This body holds a robot joint's drive and carries the next joint at right angles. Datum: the joint's axis, at the face where the drive seats. The drive's flange is 170 mm across; twelve M6 screws on a 158 circle enter the seat by 11 mm. A 6 mm dowel on that circle, opposite the side opening, enters it by 8. Behind the seat its body is 147 across for 41 mm, then 123 as far as 118. A circuit board, 118 across, lies 154 behind and must be within reach once a rear cap is off. Ribs 165.7 across centre that cap in this body. In front, a turning link begins 27 mm from the seat. Its rubber band laps 3 mm over this body's rim, and runs there on slide tape 0.5 thick. The side opening's axis is 73 mm behind the seat and its mouth 127 from the joint's axis. It takes a 159.9 mm spigot, 20 deep, with 24 radial M6 threads 9 mm in, under a rubber band 18 wide. A 3 mm dowel stands 1.5 proud of the spigot, 4.5 mm in, on the side away from the turning link. Peak load is 841 N m of torque and as much bending. Keep the barrel under 200 mm. 100 a year.

A hollow T with a ring inside can't be turned from bar without great waste, and 100 a year repay a pattern. So it is sand cast in A356 round one core, and only seat, front rim, side port and rear seam are machined.

The barrel is 182 mm across with walls of 5 to 9 mm, which thin to 4 at the seam beside the port and to 3 at the front rim, under the slide tape. Under the seat the ring is at least 16 mm thick, for threads 14.5 deep. At the port a 160 mm bore takes the spigot, and 24 countersunk holes its screws. Peak torque puts 841,000 / 80 / 24 = 440 N on each. The bending adds up to 2 x 841,000 / 80 / 24 = 880 N at right angles to that, so the worst one bears 980 N. Even M6 screws of class 8.8 shear only at about 20.1 x 480 = 9,600 N. Their heads lie in a recess 2 mm deep for the band.

The seam is tilted by 21 degrees. On the port's side it runs 177 mm behind the seat, past the port's edge at 164, so the port stays whole. On the other side it comes forward to 107, which lays the board open to hand and tool.

CAD program (build123d, mm):

```python
"""Large housing. z = 0 lies 5 mm in front of the seat, and z runs toward the turning link; the side port looks along +x."""

import functools
import math
from types import SimpleNamespace
from build123d import *

PITCH = {3: 0.5, 4: 0.7, 5: 0.8, 6: 1, 8: 1.25, 10: 1.5, 12: 1.75}  # ISO 261, coarse
CLEAR = {3: 3.4, 4: 4.5, 5: 5.5, 6: 6.6, 8: 9, 10: 11, 12: 13.5}  # ISO 273, medium
SUNK_HEAD = 2.24  # ISO 10642, in diameters
LEAD = 0.5  # lead-in chamfer
SEAM_ANGLE = 21  # of the cut between housing and cap
BOARD_T = 1.6
PORT_FLARE = 4
SINK = 0.3
RING_GAP = 1.4
RING_FLOOR = 1
OUT_RING_H = 6
RIB_LAP = 4
KEYWAY = (3.2, 3, 7)
SLIDE_T, SLIDE_ROOM = 0.5, 0.5  # the ring of slide tape that a band runs on; how much wider it is than the band's lap
ZERO_HOLE = (3, 2)
HEAVY = SimpleNamespace(
    name="Heavy", journal=35, shaft_bore=30, flat=0.8, bearing=47, race=38.4, end_wall=14, tube=25, tube_wall=2, tube_seat=28, steady=32, steady_race=27.5,
    brake=88, brake_h=24, brake_r=39, m=4, brake_screw=30, ring=56, ring_h=9, out_ring=44, scales=((64, 1.28), (32, 2)), board=118, board_hole=28, post_r=49,
    low_post=35, high_post=45, post_af=7, stud=7, cap_screw=10, lead_hole=10, lead_sides=(-1, 1), power=5.6, signal=3, lead=2.5, plug=24, phase_pitch=11.4, pin_pitch=5.7,
    sockets={"bore": (46, 90), "port": (46, 270), "motor": (47.5, 0), "brake": (47, 150), "wrist": (46, 210), "bore signals": (48, 107), "port signals": (48, 253), "wrist signals": (51.3, 205)},
    pegs={"motor": (4.8, 16.7)})
LIGHT = SimpleNamespace(
    name="Light", journal=20, shaft_bore=16.5, flat=0.6, bearing=32, race=23.8, end_wall=10, tube=15, tube_wall=1.5, tube_seat=17, steady=21, steady_race=17.5,
    brake=54, brake_h=14, brake_r=23, m=3, brake_screw=20, ring=34, ring_h=6, out_ring=34, scales=((32, 1.5), (32, 1.5)), board=76, board_hole=17, post_r=32.5,
    low_post=22, high_post=25, post_af=5.5, stud=6, cap_screw=8, lead_hole=6.5, lead_sides=(1,), lead_r=29.5, power=3, signal=3, lead=1.5, plug=17.5, phase_pitch=3, pin_pitch=3,
    sockets={"bore": (27, 90), "port": (27, 270), "motor": (31, 0), "brake": (32, 158), "tool": (31, 204), "bore signals": (33.5, 90), "port signals": (33.5, 270)}, pegs={})


def joint_size(**sizes):
    """The sizes of one joint, and the heights along its axis that follow from them."""
    j = SimpleNamespace(**sizes)
    j.seat_z = -j.can_flange
    j.skirt_z = j.gear_t + j.gear_m + 1
    j.mouth_z = j.skirt_z + j.gap  # where the next link begins
    j.band_z = j.mouth_z + j.band / 2
    j.flange_z = j.mouth_z + j.socket
    j.rim_wall = (j.spigot - j.out) / 2  # of the output flange, round the reducer's pilot
    j.slide_r, j.slide_z = j.r - j.band_t - SLIDE_T, j.skirt_z - j.lap - SLIDE_ROOM  # the slide ring's seat on the skirt
    j.port_z = j.band_z - j.band_to_port
    j.port_x = j.axis_to_band + j.band / 2
    j.seam_z = j.port_z - j.port_to_seam
    j.cap_z = j.port_z - j.port_to_cap
    j.can_z = j.stator_z - j.coil - j.coil_room - j.rear.end_wall
    j.can_r = j.stator / 2 + min(j.can_wall + 1, 4)
    j.bearing_z = j.can_z + 2
    j.brake_z = j.can_z - j.rear.brake_h
    j.steady_z = j.stator_z + 1  # the cable tube's bearing in the rotor shaft
    j.board_z = j.can_z - j.rear.low_post
    j.ring_z = j.board_z + RING_GAP  # the motor's ring faces the board from one side,
    j.out_ring_z = j.board_z - BOARD_T - RING_GAP  # the output's from the other
    j.shaft_z = j.ring_z + RING_FLOOR
    j.tube_z = j.out_ring_z - OUT_RING_H + RING_FLOOR
    j.cap_bore_z = j.seam_z + j.cap_bore / 2 * math.tan(math.radians(SEAM_ANGLE)) + RIB_LAP + 2
    j.post_z = j.board_z - BOARD_T - j.rear.high_post
    j.port = Location((j.port_x + j.mouth_z, 0, j.port_z), (0, -90, 0))  # the joint or link that plugs into the port
    return j


LARGE = joint_size(
    name="Large", rear=HEAVY, r=91, taper=6, round=18, blend=10, band=18, band_t=2, gap=1, lap=3, lid=130,
    band_to_port=109, axis_to_band=118, port_to_seam=69, port_to_cap=145,
    wall=6, seat_ring=16, cap_bore=166, spigot=160, socket=20, rim_m=6, rim_n=24, rim_screw=16, rim_through=False, key=(6, 20),
    gear=170, gear_t=14, gear_pcd=158, gear_m=6, gear_n=12, gear_screw=30, body=140, depth=40,
    out_z=30, out=135, out_pcd=122, out_m=6, out_n=16, out_screw=20,
    in_z=-48, in_d=64, in_pcd=55, in_screw=12, in_web=7, in_shaft=55, in_bore=46,
    stator=115, stack=35, stator_bore=87, rotor_bore=72, coil=6.5, coil_room=8, stator_z=-95, can_flange=5, can_wall=3.5)
MEDIUM = joint_size(
    name="Medium", rear=HEAVY, r=76, taper=4, round=15, blend=8, band=12, band_t=2, gap=0.5, lap=2, lid=110,
    band_to_port=85, axis_to_band=97, port_to_seam=60, port_to_cap=134,
    wall=5.5, seat_ring=15, cap_bore=139, spigot=134, socket=17, rim_m=4, rim_n=24, rim_screw=14, rim_through=False, key=(5, 16),
    gear=142, gear_t=11, gear_pcd=132, gear_m=5, gear_n=12, gear_screw=25, body=115, depth=32.5,
    out_z=25, out=110, out_pcd=100, out_m=5, out_n=16, out_screw=16,
    in_z=-39.5, in_d=56, in_pcd=47, in_screw=12, in_web=7, in_shaft=44, in_bore=36,
    stator=100, stack=25, stator_bore=76, rotor_bore=62, coil=6, coil_room=8, stator_z=-76, can_flange=4, can_wall=3)
SMALL = joint_size(
    name="Small", rear=LIGHT, r=49, taper=2, round=8, blend=5, band=9, band_t=1.5, gap=0.5, lap=2, lid=74,
    band_to_port=64.5, axis_to_band=64.5, port_to_seam=37, port_to_cap=80,
    wall=4.5, seat_ring=10, cap_bore=88, spigot=86, socket=13, rim_m=3, rim_n=12, rim_screw=10, rim_through=True, key=(3, 10),
    gear=90, gear_t=8, gear_pcd=84, gear_m=3, gear_n=12, gear_screw=16, body=74, depth=25.5,
    out_z=19, out=70, out_pcd=62, out_m=3, out_n=16, out_screw=10,
    in_z=-31.5, in_d=36, in_pcd=30, in_screw=10, in_web=5.5, in_shaft=26, in_bore=21,
    stator=70, stack=18, stator_bore=51, rotor_bore=40, coil=4.5, coil_room=3, stator_z=-51, can_flange=3, can_wall=2)
UP = (Align.CENTER, Align.CENTER, Align.MIN)
DOWN = (Align.CENTER, Align.CENTER, Align.MAX)


def on_circle(diameter, count, z=0, start=0):
    return [Rot(0, 0, start + k * 360 / count) * Pos(diameter / 2, 0, z) for k in range(count)]


def round_rim(radius, count, z):
    """Places that look outward from a cylinder."""
    return [at * Rot(0, 90, 0) for at in on_circle(2 * radius, count, z, 180 / count)]


def shape(points, plane=Plane.XY):
    """A sketch through the points; a third number chamfers that corner."""
    corners = []
    for before, point, after in zip(points[-1:] + points[:-1], points, points[1:] + points[:1]):
        here = Vector(*point[:2])
        corners += [here + (Vector(*other[:2]) - here).normalized() * point[2] for other in (before, after)] if len(point) > 2 else [here]
    if sum(a.X * b.Y - a.Y * b.X for a, b in zip(corners, corners[1:] + corners[:1])) < 0:
        corners.reverse()
    with BuildSketch(plane) as sketch:
        Polygon(*[(c.X, c.Y) for c in corners], align=None)
    return sketch.sketch


def half_section(points):
    """Radius and height round a turned piece."""
    return shape(points, Plane.XZ)


def drill(places, diameter, depth, above=0):
    """Holes down from each place; a tapped hole is drawn at its major diameter."""
    with Locations(*[at * Pos(0, 0, above) for at in places]):
        Cylinder(diameter / 2, depth + above, align=DOWN, mode=Mode.SUBTRACT)


def countersink(places, m, depth):
    """For ISO 10642 screws whose heads lie level with each place."""
    head = SUNK_HEAD * m / 2
    drill(places, CLEAR[m], depth)
    with Locations(*[at * Pos(0, 0, 1) for at in places]):
        Cone(1, head + 1, head, align=DOWN, mode=Mode.SUBTRACT)


def tap_depth(m, grip):
    """Depth of a blind hole that a screw enters by grip."""
    return math.ceil(2 * (grip + 3.2 * PITCH[m])) / 2


def block(x0, x1, y0, y1, z0, z1, mode=Mode.ADD):
    with Locations(((x0 + x1) / 2, (y0 + y1) / 2, (z0 + z1) / 2)):
        Box(abs(x1 - x0), abs(y1 - y0), abs(z1 - z0), mode=mode)


def disc(diameter, z0, z1, mode=Mode.ADD):
    with Locations((0, 0, min(z0, z1))):
        Cylinder(diameter / 2, abs(z1 - z0), align=UP, mode=mode)


@functools.cache
def make_ring(outside, bore, height):
    """A ring standing on z = 0; here it cuts the seat of the slide tape."""
    with BuildPart() as ring:
        disc(outside, 0, height)
        disc(bore, 0, height, Mode.SUBTRACT)
    return ring.part


def gear_holes(j, z):
    return on_circle(j.gear_pcd, j.gear_n, z, 180 / j.gear_n)


def gear_key(j, z):
    """The dowel that clocks can and reducer in the housing."""
    return on_circle(j.gear_pcd, 1, z, 180)


def zero_hole(j):
    """A gauge that enters this hole and two of the link's screw heads sets the axis to its zero."""
    return [Location((0, j.r, j.seat_z - 4), (-90, 0, 0))]


def rim_screws(j):
    """They squeeze the socket onto the spigot; at the reducer's peak torque and as much moment, none bears a quarter of its strength in shear."""
    return round_rim(j.r - j.band_t - SINK, j.rim_n, j.band_z)


def cut_socket(j, place):
    """The end of a link that takes a joint's flange: bore, shoulder, the band's recess, the keyway and the radial screws."""
    bore, recess = j.spigot / 2, j.r - j.band_t
    mouth = [(0, j.mouth_z - 5), (j.r + 5, j.mouth_z - 5), (j.r + 5, j.mouth_z + j.band), (recess, j.mouth_z + j.band), (recess, j.mouth_z), (bore, j.mouth_z, LEAD), (bore, j.flange_z), (0, j.flange_z)]
    with BuildPart() as tool:
        revolve(half_section(mouth), Axis.Z)
        wide, deep, long = KEYWAY
        with BuildSketch(Plane.XY.offset(j.mouth_z - 1)):
            with Locations((-bore, 0)):
                SlotOverall(2 * deep, wide)
        extrude(amount=long + 1)
    add(place * tool.part, mode=Mode.SUBTRACT)
    countersink([place * at for at in rim_screws(j)], j.rim_m, recess - bore + 1)


@functools.cache
def barrel(name, inset, top):
    """The outside of housing and cap as one body, or a body that lies inset within it."""
    j = SIZES[name]
    with BuildPart() as body:
        with BuildSketch(Plane.XZ):
            with BuildLine():
                Polyline((j.r - j.taper - inset, j.cap_z), (0, j.cap_z), (0, top), (j.r - inset, top))
                ThreePointArc((j.r - inset, top), (j.r - inset - j.taper / 5, (top + j.cap_z) / 2), (j.r - j.taper - inset, j.cap_z))
            make_face()
        revolve(axis=Axis.Z)
    return body.part


SIZES = {j.name: j for j in (LARGE, MEDIUM, SMALL)}


def seam_plane(j, off=0):
    """Between housing and cap; its z looks into the cap."""
    return Plane(Location((0, 0, j.seam_z), (0, 180 + SEAM_ANGLE, 0))).offset(off)


def housing_skin(j, stock=0):
    """Barrel and side port, blended."""
    with BuildPart() as skin:
        add(barrel(j.name, 0, j.skirt_z))
        with Locations(Location((0, 0, j.port_z), (0, 90, 0))):
            Cone(j.r - PORT_FLARE, j.r, j.port_x, align=UP, rotation=(0, 0, 180))
        fillet(skin.edges().filter_by(GeomType.BSPLINE), j.blend)
        split(bisect_by=seam_plane(j, stock), keep=Keep.BOTTOM)
    return skin.part


def housing_room(j, beyond=10):
    """The cored room of a housing, out through its three openings."""
    neck, under = j.body / 2 + j.can_wall - 2, j.seat_z - j.seat_ring
    wide, narrow = j.r - j.wall - j.taper / 8, j.cap_bore / 2 - 2
    end = j.seam_z - j.r * math.tan(math.radians(SEAM_ANGLE))
    with BuildPart() as room:
        with Locations(Location((0, 0, j.port_z), (0, 90, 0))):
            Cylinder(j.spigot / 2 - 5, j.port_x + beyond, align=UP)
        block(-j.r, j.r, -j.r, j.r, under - 6, j.r, Mode.SUBTRACT)  # leaves the seat's ring whole
        revolve(half_section([(0, j.skirt_z + beyond), (neck, j.skirt_z + beyond), (neck, under), (wide, under - (wide - neck) * 0.6), (narrow, j.cap_bore_z + 2), (narrow, end - beyond), (0, end - beyond)]), Axis.Z)
    return room.part


j = LARGE

skirt, seat = j.gear / 2 + 0.5, j.body / 2 + j.can_wall
under = j.seat_z - j.seat_ring - 3
with BuildPart() as housing:
    add(housing_skin(j))
    add(housing_room(j), mode=Mode.SUBTRACT)
    revolve(half_section([(0, j.skirt_z + 1), (skirt + LEAD, j.skirt_z + 1), (skirt + LEAD, j.skirt_z), (skirt, j.skirt_z - LEAD), (skirt, j.seat_z), (seat, j.seat_z), (seat, under), (0, under)]), Axis.Z, mode=Mode.SUBTRACT)
    drill(gear_holes(j, j.seat_z), j.gear_m, tap_depth(j.gear_m, j.gear_screw - j.gear_t - j.can_flange))
    drill(gear_key(j, j.seat_z), j.key[0], 0.4 * j.key[1])
    disc(j.cap_bore, j.cap_z, j.cap_bore_z, Mode.SUBTRACT)  # locates the cap
    drill(zero_hole(j), *ZERO_HOLE)
    add(Pos(0, 0, j.slide_z) * make_ring(2 * j.port_x, 2 * j.slide_r, j.skirt_z - j.slide_z + 1), mode=Mode.SUBTRACT)
    cut_socket(j, j.port)

result = housing.part
```
